On a manipulator's elbow head, a 12 mm plate carries the end-stop buffers, and this part holds the plate's left rear corner level. Measure from the head's pivot centre: x forward, y left, z up. The head's side cheek has its outer face at y = 100 and its top edge at z = 85, with two M8 threads at z = 62, x = −24 and 18. The plate's underside is at z = 101.5, and an M8 screw comes down through it at x = −20, y = 76. A web with its top at the same 101.5 begins at x = 25, inside y = 90. The pivot's washer reaches z = 17. A hard stop pushes or pulls the screw by about 4 kN, rarely. 60 a year.

The two faces to be joined are square to each other, so one bend does it: 8 mm S355MC, laser-cut, bent at an inside radius of 8, tapped and zinc plated. At 60 a year this needs no special tool, and there is no weld to pull the top face out of level.

The upright leg lies on the cheek with two 9 mm holes. The top leg turns inward over the cheek and ends flush at z = 101.5. It is tapped M8, because a nut below it would be hard to reach. The screw pulls 28 mm from the middle of the upright leg: 4,000 × 28 / (52 × 8² / 6) = 202 MPa, against a yield of 355. The upright leg runs forward to x = 34 to surround its front screw, while the top leg stops at x = 14, 11 mm short of the web.

The part in build123d (millimetres):

```python
"""Left stop bracket. Its origin lies at x = 0, y = 108, z = 85.5 from the head's pivot centre; here x points up, y to the rear and z to the right."""

from build123d import *

def about_x(half):
    """Points that are symmetric about the x axis, from those on its +y side."""
    return half + [(p[0], -p[1], *p[2:]) for p in reversed(half)]


CLEAR = {4: 4.5, 5: 5.5, 6: 6.6, 8: 9, 10: 11, 12: 13.5, 16: 17.5, 20: 24}  # holes for screws
HEAD_Y = 90
HEAD_T = 10
HEAD_OUT = HEAD_Y + HEAD_T
WEB_T, WEB_Z = 12, (-95, 89.5)
STOP_BRIDGE_Z = WEB_Z[1] + WEB_T
STOP_WING_SCREWS = about_x([(-20, 76)])
STOP_BRACKET_T, STOP_BRACKET_SCREWS, STOP_WING = 8, [(-24, 62), (18, 62)], (-38, 14)
STOP_BRACKET_BEND = STOP_BRIDGE_Z - 2 * STOP_BRACKET_T


def outline(points, mode=Mode.ADD):
    """A polygon in the open sketch; a third number rounds that corner."""
    area = sum(a[0] * b[1] - a[1] * b[0] for a, b in zip(points, points[1:] + points[:1]))
    face = Face(Wire.make_polygon([p[:2] for p in (points if area > 0 else points[::-1])]))
    for p in points:
        if len(p) > 2:
            face = face.fillet_2d(p[2], [face.vertices().sort_by_distance((*p[:2], 0))[0]])
    add(face, mode=mode)


def rounds(d, points=((0, 0),), mode=Mode.ADD):
    with Locations(*points):
        Circle(d / 2, mode=mode)


def holes(d, points=((0, 0),)):
    rounds(d, points, Mode.SUBTRACT)


def wing_frame(t, r, angle):
    return Pos(0, 0, t + r) * Rot(0, -angle, 0) * Pos(0, 0, -t - r)


def folded(t, r, angle, base, wing, base_holes=(), wing_holes=()):
    """Sheet with one bend along y. The base lies before x = 0; the wing's outline starts where the bend ends."""
    y0, y1 = base[0][1], base[-1][1]
    with BuildPart() as piece:
        with BuildSketch(Plane.YZ):
            outline([(y0, 0), (y1, 0), (y1, t), (y0, t)])
        revolve(axis=Axis((0, 0, t + r), (0, -1, 0)), revolution_arc=angle)
        for plane, points, cut in ((Plane.XY, base, base_holes), (Plane(wing_frame(t, r, angle)), wing, wing_holes)):
            with BuildSketch(plane):
                outline(points)
                for d, x, y in cut:
                    holes(d, [(x, y)])
            extrude(amount=t)
    return piece.part


def stop_bracket_sheet(side):
    """x runs up the cheek to the bend, y along the arm."""
    t, bend, (y0, y1), (screw_x, screw_y) = STOP_BRACKET_T, STOP_BRACKET_BEND, STOP_WING, STOP_WING_SCREWS[0]
    base = [(0, y0), (48 - bend, y0, 12), (48 - bend, 34, 12), (72 - bend, 34, 10), (-4, y1), (0, y1)]
    wing = [(0, y0), (28, y0, 10), (28, y1, 10), (0, y1)]
    base, wing = ([(p[0], side * p[1], *p[2:]) for p in points] for points in (base, wing))
    return dict(t=t, r=t, angle=90, base=base, wing=wing, base_holes=[(CLEAR[8], z - bend, side * x) for x, z in STOP_BRACKET_SCREWS], wing_holes=[(8, HEAD_OUT - t - screw_y, side * screw_x)])


STOP_BRACKETS = {side: stop_bracket_sheet(side) for side in (-1, 1)}

result = folded(**STOP_BRACKETS[-1])
```
